An indexing table 10 mm thick turns on a vertical shaft, which is the part to design. Depths are below the table's underside. The table has a 30 mm bore, four 6.6 mm holes on a 52 mm circle and, midway between two of them on the same circle, a 4.05 mm hole for a 4 mm dowel. Two sealed ball bearings, 25 bore, 12 wide, with inner rings 32 across, lie at 27 to 39 and 93 to 105 mm, with a sleeve between them. A toothed pulley of 25 bore follows from 105 to 133 mm, with a keyway for an 8 x 7 x 20 key; one screw from below must clamp the whole stack. The drive gives up to 18 N m, and a press pushes down on the table with 188 N, 180 mm off the axis. Five are needed a year, for indoor use.

Pressing tips the shaft with 188 × 0.18 = 34 N m, all of it at the upper bearing. The 25 mm seat there sees 34,000/1,534 = 22 MPa, so C45 steel needs no hardening. The shaft is turned from bar and its bearing seat is ground.

From below, 105 mm of 25 mm diameter carries pulley and bearings. It ends at 132 mm, 1 mm short of the pulley's end, so that the M8 end screw clamps the stack and not the shaft. The shoulder above is 31 mm across; it bears on the 32 mm inner ring and stays off the seal.

A 70 × 12 mm flange carries the table, with four M6 threads and a reamed dowel hole. A 29.9 mm spigot, 8 mm high, centres it and stays below its top. The keyway is 4 mm deep. At 18 N m the key's flank in the pulley carries 1,440/(12 × 3) = 40 MPa.

The model, in CadQuery:

```python
"""Spindle, upright: its lower end lies on z = 0, and the table's underside on z = 132."""

import cadquery as cq

PITCH = {3: 0.5, 4: 0.7, 5: 0.8, 6: 1, 8: 1.25, 10: 1.5, 12: 1.75}  # ISO coarse threads
TAP_DRILL = {3: 2.5, 4: 3.3, 5: 4.2, 6: 5, 8: 6.8, 10: 8.5, 12: 10.2}
EDGE = 0.5  # lead-in chamfer on turned pieces
DOWEL_TIGHT = 3.98
SPINDLE = [(25, 105), (31, 15), (70, 12), (29.9, 8)]  # diameter and length of each step
SPINDLE_PCD, KEY, KEY_Z = 52, (8, 7, 20), 14  # DIN 6885 A
KEY_DEEP = {5: 3, 8: 4}  # depth in the shaft, by the key's width


def length_of(steps):
    return sum(length for _, length in steps)


def step(k, ends):
    """One step of the spindle, chamfered at the given ends."""
    d, length = SPINDLE[k]
    return (
        cq.Workplane("XY", origin=(0, 0, length_of(SPINDLE[:k])))
        .circle(d / 2)
        .extrude(length)
        .edges(ends)
        .chamfer(EDGE)
    )


spindle = step(0, "<Z").union(step(1, "<Z")).union(step(2, "%CIRCLE")).union(step(3, ">Z"))

# A thread, and the tap drill's hole under it
spindle = (
    spindle.faces("<Z").workplane().hole(8, 19)
    .faces("<Z").workplane().hole(TAP_DRILL[8], 19 + 2 * PITCH[8])
)

spindle = (
    spindle.copyWorkplane(cq.Workplane("XY", origin=(0, 0, length_of(SPINDLE[:3]))))
    .polarArray(SPINDLE_PCD / 2, 45, 360, 4)
    .hole(6, SPINDLE[2][1])
    .pushPoints([(SPINDLE_PCD / 2, 0)])
    .hole(DOWEL_TIGHT, SPINDLE[2][1])
)

keyway = (
    cq.Workplane("YZ", origin=(SPINDLE[0][0] / 2, 0, KEY_Z))
    .slot2D(KEY[2], KEY[0], 90)
    .extrude(-KEY_DEEP[KEY[0]])
)

result = spindle.cut(keyway)
```
